Datum: the hip axis and the thigh link's rim, a flat edge that faces outwards.
- Encloses the hip drive on a gait trainer's right thigh, against fingers, clothes and knocks.
- Rim outline: a 54 mm radius round the hip axis, a 37 mm radius 248 mm down the thigh, and their tangents. At the tail the rim is 3 mm wide, and the link inside it is hollow, at least 16 mm deep.
- Inside: a gearbox 101 mm across to 18 mm above the rim; an encoder 48 mm across to 47.5 mm; a motor up to 48 mm across, 62 mm at its flange, along the thigh, its axis 25 mm up, ending 164 mm down. The motor gets warm.
- Bracket faces at ±42 mm, with M4 threads 65 and 79 mm down and 12 mm above the rim.
- Grommets for 15 mm notches, 9 mm above the rim: on the rear edge 175 mm down, and at the tail, 45° to the rear.
- A handgrip tube passes 106 mm outside the rim, and the clamp of its stop switch 103.5 mm; the cover must come off under both.
- 100 a year, no moulds.

A deep, domed shell with pads and notches, a hundred a year and no mould: I print it in PA12 and paint it.

The edge repeats the link's outline, so the two read as one body. Walls are 2.5 mm. The shell is 52.5 mm deep, just enough to clear the motor. Under the switch clamp on the grip tube that leaves 51 mm to draw it outwards, 2 mm more than the 49 mm it needs to pass the motor. Towards the outside the section shrinks and the tail draws back, since nothing tall stands beyond the motor.

Four M4 screws enter from the sides, two front and two rear, with their heads in recesses 9 mm across and 2.7 to 3.7 mm deep, since the side slopes. A button head, 2.2 mm high, stays below the surface; in recesses 2 mm shallower it would stand up to 1.5 mm proud. That leaves 4 mm under the heads. Pads behind them rest on the bracket. At the tail two tongues reach 4.5 mm into the link and locate it without screws.

The cable notches are open at the rim, so the cover goes on over grommets already in place. Eight slots, 22 x 3 mm, let warm air out at the front beside the motor's tail.

CAD program (CadQuery, mm):

```python
"""Right thigh cover. Z is the hip axis and points outwards, with the link's rim at Z = 36; X runs down the thigh, and Y forwards on the finished, mirrored part."""

import math
import cadquery as cq

HEAD_R = 54
TAIL_X = 248
COVER_ROWS = [(36, 54, 37), (49, 54, 37), (62, 53.5, 36), (73, 50, 33), (81, 43, 27), (86, 34, 19), (88.5, 22, 9)]  # Z, head and tail radius
ROOM_ROWS = [(35, 51.5, 34.5), (49, 51.5, 34.5), (62, 51, 33.5), (72, 47.7, 30.7), (79, 41.5, 25.5), (83.7, 33, 18), (86, 22, 9)]
TAIL_SWEEP = (0, 0, 1, 4, 10, 20, 36)  # how far the tail draws back at each row
VENT_X, VENT_Z, VENT_PITCH, VENTS, VENT_SIZE = 158, 59, 10, 8, (22, 3)
COVER_SCREWS, COVER_SCREW_Z, COVER_SEAT, EAR_Y = (65, 79), 48, 46, 42  # the seat sinks a button head below the cover's side
LOOM_X, LOOM_Z, NOTCH_W, NOTCH_ANGLE = 175, 45, 15, 45
LINK_TOP = 36
BRACKET_W = 26
BRACKET_X = sum(COVER_SCREWS) / 2


def sin(angle):
    return math.sin(math.radians(angle))


def cos(angle):
    return math.cos(math.radians(angle))


def drop(z, head, tail, reach):
    """Outline of link and cover: a round head on the axis, a smaller round tail, and their tangents."""
    lean = math.degrees(math.acos((head - tail) / reach))
    a, b = [[(x + r * cos(lean), s * r * sin(lean)) for s in (1, -1)] for x, r in ((0, head), (reach, tail))]
    return (
        cq.Workplane("XY", origin=(0, 0, z))
        .moveTo(*a[0])
        .threePointArc((-head, 0), a[1])
        .lineTo(*b[1])
        .threePointArc((reach + tail, 0), b[0])
        .close()
        .val()
    )


def body(rows):
    return cq.Workplane(obj=cq.Solid.makeLoft([drop(*row, TAIL_X - back) for row, back in zip(rows, TAIL_SWEEP)]))


def sunk(s, d, depth):
    """Holes for the cover's screws, from outside its wall inwards."""
    return (
        cq.Workplane("XZ", origin=(0, s * (COVER_SEAT + 5), COVER_SCREW_Z))
        .pushPoints([(x, 0) for x in COVER_SCREWS])
        .circle(d / 2)
        .extrude(s * depth)
    )


# Where cables pass the cover's wall, and which way they face: in from behind, and out at the tail
NOTCHES = [
    ((LOOM_X, 40.9, LOOM_Z), 90),
    ((TAIL_X + 35.5 * cos(NOTCH_ANGLE), 35.5 * sin(NOTCH_ANGLE), LOOM_Z), NOTCH_ANGLE),
]

cover = body(COVER_ROWS).cut(body(ROOM_ROWS))

for s in (-1, 1):
    # screw pad
    cover = cover.union(
        cq.Workplane("XY", origin=(BRACKET_X, s * (EAR_Y + 2.8), COVER_SCREW_Z)).box(BRACKET_W, 5.6, 14)
    )
    cover = cover.union(
        cq.Workplane("XY", origin=(225, s * 34.5, LINK_TOP + 0.5)).box(16, 5.4, 8, centered=(True, True, False))
    )
    # tongue that locates the tail in the link
    cover = cover.union(
        cq.Workplane("XY", origin=(225, s * 33.3, LINK_TOP + 0.5 - 5)).box(16, 3, 5, centered=(True, True, False))
    )
    cover = cover.cut(sunk(s, 9, 5)).cut(sunk(s, 5, 12))

for origin, angle in NOTCHES:
    mouth = cq.Plane(origin=origin, xDir=(-sin(angle), cos(angle), 0), normal=(cos(angle), sin(angle), 0))
    cover = cover.cut(
        cq.Workplane(mouth).center(0, -10).slot2D(20 + NOTCH_W, NOTCH_W, 90).extrude(7, both=True)
    )

vents = (
    cq.Workplane("XZ")
    .center(VENT_X, VENT_Z)
    .rarray(VENT_PITCH, 1, VENTS, 1)
    .slot2D(*VENT_SIZE, 90)
    .extrude(HEAD_R)
)
cover = cover.cut(vents)

result = cover.mirror("XZ")
```
